- Base and side walls of a robot controller, 260 × 300 × 60 mm outside; a 1.5 mm cover adds top, front and rear.
- Datum: floor centre; x right, y to the rear.
- Units, each on two tapping screws: 48 V supply (−64, ±114); computer (42, −116 and 6); safety relay (32, 29 and 131); fuses (84, 64 and 126); chopper (−94 and −22, 133); braking resistor (113, −90 and 32).
- M20 connectors and glands at mid-height: right wall y = −114, 75, 120; left wall y = −126, 126.
- M4 earth points at (108, 72) and (104, 136).
- The cover is screwed on at front and rear, x = ±112, 11 mm up.
- Two steel feet, 294 × 20 × 6 mm, are welded across the underside at y = −75 and 50 and stand on the welder's top. The units' screws end 5 mm below the floor, clear of the feet.
- Air enters at the left, by the supply, and leaves at the right, past the resistor: at least 1,000 mm² each. 220 V inside, so no finger may enter.
- 200 a year.

Units and connectors should stay on one piece, so that few leads have to run to the cover. The tray therefore has both side walls, with all five connectors and glands, and only 20 mm lips at front and rear, where the cover's screws go in. With the cover off, the units are open from three sides.

It is 1.5 mm DC01, laser-cut and bent. The walls rise 58.5 mm, so the cover's sheet brings the height to 60; the length is 297 mm for the same reason.

Air slots are 5 × 26 mm. That is far too narrow for a 12 mm test finger. The left wall has 15 of them, about 1,900 mm², and the right wall 10, about 1,270 mm², which end short of the connectors. The units are light enough for tapping screws in 3.3 mm holes; the earth points get clinch nuts.

With air slots alone, the tray couldn't be fitted out. The program therefore also cuts 23 round holes at the brief's places: 12 of 3.3 mm in the floor for the units, 4 of 3.3 mm in the lips for the cover, 5 of 20.5 mm in the walls for the connectors and glands, and 2 of 5.4 mm in the floor for the M4 clinch nuts.

The part in CadQuery (millimetres):

```python
"""Controller tray."""

import cadquery as cq

SHEET = 1.5
LIP = 20
CONTROLLER_W, CONTROLLER_L, CONTROLLER_H = 260, 300, 60

TAPPING_PILOT, CLINCH_HOLE, CONNECTOR_HOLE = 3.3, 5.4, 20.5  # for 4.2 tapping screws, M4 clinch nuts, and M20 connectors and glands
UNIT_SCREWS = [(-64, -114), (-64, 114), (42, -116), (42, 6), (32, 29), (32, 131),  # supply, computer, safety relay
               (84, 64), (84, 126), (-94, 133), (-22, 133), (113, -90), (113, 32)]  # fuses, chopper, braking resistor
EARTH_POINTS = [(108, 72), (104, 136)]
COVER_SCREW_X, COVER_SCREW_Z = 112, 11
WALL_CONNECTORS = [(1, -114), (1, 75), (1, 120), (-1, -126), (-1, 126)]  # right (1) or left (-1) wall, and y


def channel(plane, w, height, length, t):
    """A sheet bent up at both sides, of that outside width and height; the inner radius is t."""
    return (
        cq.Workplane(plane)
        .moveTo(-w / 2, height)
        .lineTo(-w / 2, 2 * t)
        .tangentArcPoint((2 * t, -2 * t))
        .lineTo(w / 2 - 2 * t, 0)
        .tangentArcPoint((2 * t, 2 * t))
        .lineTo(w / 2, height)
        .lineTo(w / 2 - t, height)
        .lineTo(w / 2 - t, 2 * t)
        .tangentArcPoint((-t, -t))
        .lineTo(-w / 2 + 2 * t, t)
        .tangentArcPoint((-t, t))
        .lineTo(-w / 2 + t, height)
        .close()
        .extrude(length / 2, both=True)
    )


def air_slots(ys, depth):
    """Upright slots at those y, cut from the middle of the tray out through one wall."""
    slots = (
        cq.Sketch()
        .push([(y, CONTROLLER_H / 2) for y in ys])
        .rect(5, 26)
        .reset()
        .vertices()
        .fillet(2)
    )
    return cq.Workplane("YZ").placeSketch(slots).extrude(depth)


def wall_holes(side):
    return (
        cq.Workplane("YZ")
        .pushPoints([(y, CONTROLLER_H / 2) for s, y in WALL_CONNECTORS if s == side])
        .circle(CONNECTOR_HOLE / 2)
        .extrude(side * CONTROLLER_W)
    )


def make_controller_tray():
    w, l = CONTROLLER_W, CONTROLLER_L - 2 * SHEET
    tray = channel("XZ", w, CONTROLLER_H - SHEET, l - 4 * SHEET, SHEET).union(
        channel("YZ", l, LIP, w - 4 * SHEET, SHEET)
    )

    tray = tray.cut(air_slots(range(-84, 85, 12), -CONTROLLER_W))  # air inlet of the servo supply
    tray = tray.cut(air_slots(range(-84, 25, 12), CONTROLLER_W))  # air outlet past the braking resistor

    for points, d in ((UNIT_SCREWS, TAPPING_PILOT), (EARTH_POINTS, CLINCH_HOLE)):
        tray = tray.cut(
            cq.Workplane("XY").pushPoints(points).circle(d / 2).extrude(2 * SHEET, both=True)
        )
    tray = tray.cut(
        cq.Workplane("XZ")
        .pushPoints([(i * COVER_SCREW_X, COVER_SCREW_Z) for i in (-1, 1)])
        .circle(TAPPING_PILOT / 2)
        .extrude(CONTROLLER_L, both=True)
    )
    return tray.cut(wall_holes(1)).cut(wall_holes(-1))


result = make_controller_tray()
```
